The outer end of a robot's drive shaft turns in a bearing that must stay free to move lengthwise. This part closes that end against knocks, dirt and disinfectant.

Datum: shaft axis; z = 0 on the side plate's outside face, positive outward.

- The bearing's outer ring, 52 mm across, ends at z = −3. It needs 1 mm of free travel outward.
- The housing's bore is 52.015 mm and ends at z = −0.3.
- Turning with the shaft: a 32 mm washer up to z = 0 and a screw head, 14 mm across, up to z = 4.4.
- Four M6 threads lie behind the plate on a 76 mm circle, at 45 degrees.
- The track's outer edge is at z = 20; nothing may stand beyond it.
- The part carries no bearing thrust.
- Yearly need: 60.

The cap must centre itself, miss everything that turns, and never touch the bearing. All of that is round, so I turn it from 6061-T6 on both sides, drill it and anodise it.

A 51.9 mm spigot enters the housing's bore and stops at z = −2, exactly 1 mm from the bearing's ring. The 92 mm flange, 4 mm thick, seats on the side plate and takes four M6 screws in 6.6 mm holes.

Fitted dry, the cap wouldn't keep disinfectant out: liquid creeps between flange and plate, and 0.3 mm stays open between the flange and the housing's end face. So a 1 mm bead of liquid gasket goes on the middle of that face, right round the bore, before the cap is screwed on. Squeezed to 0.3 mm, it spreads to 2.6 mm on a face 4 mm wide, so it fills the gap and stays clear of the bearing. Whoever takes the cap off cleans both faces and lays a new bead.

Inside is a 45 mm pocket, which leaves 6.5 mm round the washer. It is 11 mm deep from the plate's face, so the screw head has 6.6 mm in front of it. A 3 mm end wall closes the pocket, and the dome ends at z = 14. That keeps it 6 mm inside the track's edge, where the track meets a wall first. The dome's outer rim has a 2 mm chamfer.

The model, in build123d:

```python
"""Bearing cap. Here z is the distance from the robot's middle: the side plate's outside face, z = 0 in the brief, lies at z = 380."""

import math
from build123d import *

CLEAR = {3: 3.4, 4: 4.5, 5: 5.5, 6: 6.6, 8: 9}  # clearance holes
LEAD = 0.5  # lead-in chamfer
FLOAT = 1


def ring(radius, count, first=0):
    """Points evenly spaced on a circle."""
    return [(radius * math.cos(a), radius * math.sin(a)) for a in (math.radians(first + 360 * k / count) for k in range(count))]


TRACK_X = 295
DRIVE_BEARING = (25, 52, 15)
FRAME_HALF = 80
PLATE_T = 5
OUTER_PLATE_X = TRACK_X + FRAME_HALF
HOUSING_D = 92
HOUSING_BORE = 45
HOUSING_SCREWS = ring(38, 4, 45)
OUTER_BEARING_X = 362
CAP_T = 4
CAP_ROOM = 11


def half_section(*points):
    """The face that is revolved about z, from corners (radius, height); a third number chamfers that corner."""
    outline = []
    for k, point in enumerate(points):
        here = Vector(point[:2])
        neighbours = [Vector(points[k - 1][:2]), Vector(points[(k + 1) % len(points)][:2])]
        outline += [here + (other - here).normalized() * point[2] for other in neighbours] if len(point) > 2 else [here]
    return Face(Wire.make_polygon([(p.X, 0, p.Y) for p in outline]))


# A bead of liquid gasket seals the flange to the housing's end face, 0.3 mm behind it; the bead isn't drawn
pilot, start, face = (DRIVE_BEARING[1] - 0.1) / 2, OUTER_BEARING_X + DRIVE_BEARING[2] + FLOAT, OUTER_PLATE_X + PLATE_T
with BuildPart() as cap:
    revolve(half_section((0, face + CAP_ROOM), (HOUSING_BORE / 2, face + CAP_ROOM), (HOUSING_BORE / 2, start), (pilot, start, LEAD),
                         (pilot, face), (HOUSING_D / 2, face, LEAD),
                         (HOUSING_D / 2, face + CAP_T, LEAD), (28, face + CAP_T), (28, face + CAP_ROOM + 3, 2), (0, face + CAP_ROOM + 3)), Axis.Z)
    with Locations(*[(*p, face + CAP_T) for p in HOUSING_SCREWS]):
        Hole(CLEAR[6] / 2)

result = cap.part
```
